The thumb lever that lifts the holding magnet of a welding carriage swings 60° toward the workpiece on the carriage's end face, takes up to 3.1 N m to turn, and should need no more than about 70 N of thumb force; 300 are made a year. It fits a shaft end of 14 mm diameter with two flats 9 mm apart, which lean 35° from upright toward the workpiece while the magnet is down. The flats run 2.8 mm along the shaft and end at a shoulder, and an M6 nut with an 18 mm washer holds the lever on. Two spring balls of 5 mm press on its inner face, 26 mm from the shaft's axis and 30° to either side of upright, and must catch it at both ends of the swing; a hand may push 150 N against the end stop.

At 70 N, 3.1 N m asks for an arm of at least 44 mm. The thumb ear's middle is 51 mm from the axis, so the force is about 60 N.

The lever is cut from 3 mm sheet. Its top is bent outward into a 28 mm tab, and the tab's edge is turned up into an ear 16 mm wide, so the thumb meets a broad face and not a cut edge. One 4 mm hole at 26 mm radius, 30° from upright while the magnet is down, catches each 5 mm ball in turn.

A 150 N push gives 7.7 N m. On the shaft's flats, 10.7 mm long and in touch over 2.8 mm of the sheet's thickness, that makes a peak pressure of about 143 MPa. The ear stands about 20 mm out, so the arm is also twisted, with roughly 53 MPa of shear. S355 leaves room for both.

The double-D is cut small and broached to 9.2 mm, so that its walls bear squarely on the flats. That still leaves 0.2 mm of play, about 1° each way or 1 mm at the ear, so it is the nut that keeps the lever from rattling: the sheet is 0.2 mm thicker than the flats are deep, and the nut clamps it against the shoulder.

CAD program (build123d, mm):

```python
"""Magnet lever. X points up and Y away from the workpiece while the magnet is down."""

from math import cos, radians, sin
from build123d import *

UP = (0, 0, 1)
RIGHT = (1, 0, 0)
BACK = (0, 1, 0)
LEVER_SWING = 60
CRANK_DOWN = 55  # the angle of the shaft's flats from level while the magnet is down
LEVER_T = 3
LEVER_HEAD = (14, 5.8)
LEVER_FLATS = 9
LEVER_BOSS = 11
LEVER_PATH, LEVER_TAB = [(-LEVER_BOSS - 1, 0), (45, 0), (45, 28)], (2, 21)
EAR_PATH, EAR_W, EAR_R = [(0, 0), (7, 0), (7, 15)], 16, 4  # the tab's edge is turned up for the thumb
DETENT_R = 26
DETENT_HOLE = 4
DETENT_X, DETENT_UP = DETENT_R * sin(radians(LEVER_SWING / 2)), DETENT_R * cos(radians(LEVER_SWING / 2))


def at(point, way=UP, x=None):
    """The place at point whose Z looks along way."""
    return Plane(point, x_dir=x, z_dir=way).location


def polar(r, angle):
    return r * cos(radians(angle)), r * sin(radians(angle))


def folded(path, thickness, radius):
    """The section, in XZ, of a sheet whose outer face follows path and which folds to the left."""
    points = [Vector(p) for p in path]
    normals = [Vector(UP).cross(b - a).normalized() for a, b in zip(points, points[1:])]
    inner = [p + (m + n) * (thickness / (1 + m.dot(n))) for p, m, n in zip(points, normals[:1] + normals, normals + normals[-1:])]
    with BuildSketch(Plane.XZ) as section:
        with BuildLine():
            FilletPolyline(*points, radius=radius + thickness)
            FilletPolyline(*inner, radius=radius)
            Line(points[0], inner[0])
            Line(points[-1], inner[-1])
        make_face()
    return section.sketch


def lever_seat(stock=0):
    """The broached double-D hole that takes the shaft's flats, less stock on each side."""
    with BuildSketch() as hole:
        Circle(LEVER_HEAD[0] / 2 + 0.15 - stock)
        Rectangle(2 * LEVER_BOSS, LEVER_FLATS + 0.2 - 2 * stock, rotation=90 + CRANK_DOWN, mode=Mode.INTERSECT)
    return hole.sketch


top, knee = LEVER_PATH[1][0], 33
with BuildPart() as piece:
    extrude(folded(LEVER_PATH, LEVER_T, LEVER_T), 2 * LEVER_TAB[1], both=True)
    with BuildSketch():
        Polygon(polar(LEVER_BOSS, -60), (knee, LEVER_TAB[0]), (top, LEVER_TAB[0]), (top, LEVER_TAB[1]), (knee, LEVER_TAB[1]), polar(LEVER_BOSS, 120), align=None)
        Circle(LEVER_BOSS)
        add(lever_seat(), mode=Mode.SUBTRACT)
        with Locations((DETENT_UP, DETENT_X)):
            Circle(DETENT_HOLE / 2, mode=Mode.SUBTRACT)
    extrude(amount=LEVER_PATH[2][1], mode=Mode.INTERSECT)
    extrude(at((top - LEVER_T, LEVER_TAB[1], LEVER_PATH[2][1] - EAR_W / 2), RIGHT, BACK) * folded(EAR_PATH, LEVER_T, LEVER_T), EAR_W / 2, both=True)
    fillet(piece.edges().filter_by(Axis.Y).group_by(Axis.X)[-1], EAR_R)

result = piece.part
```
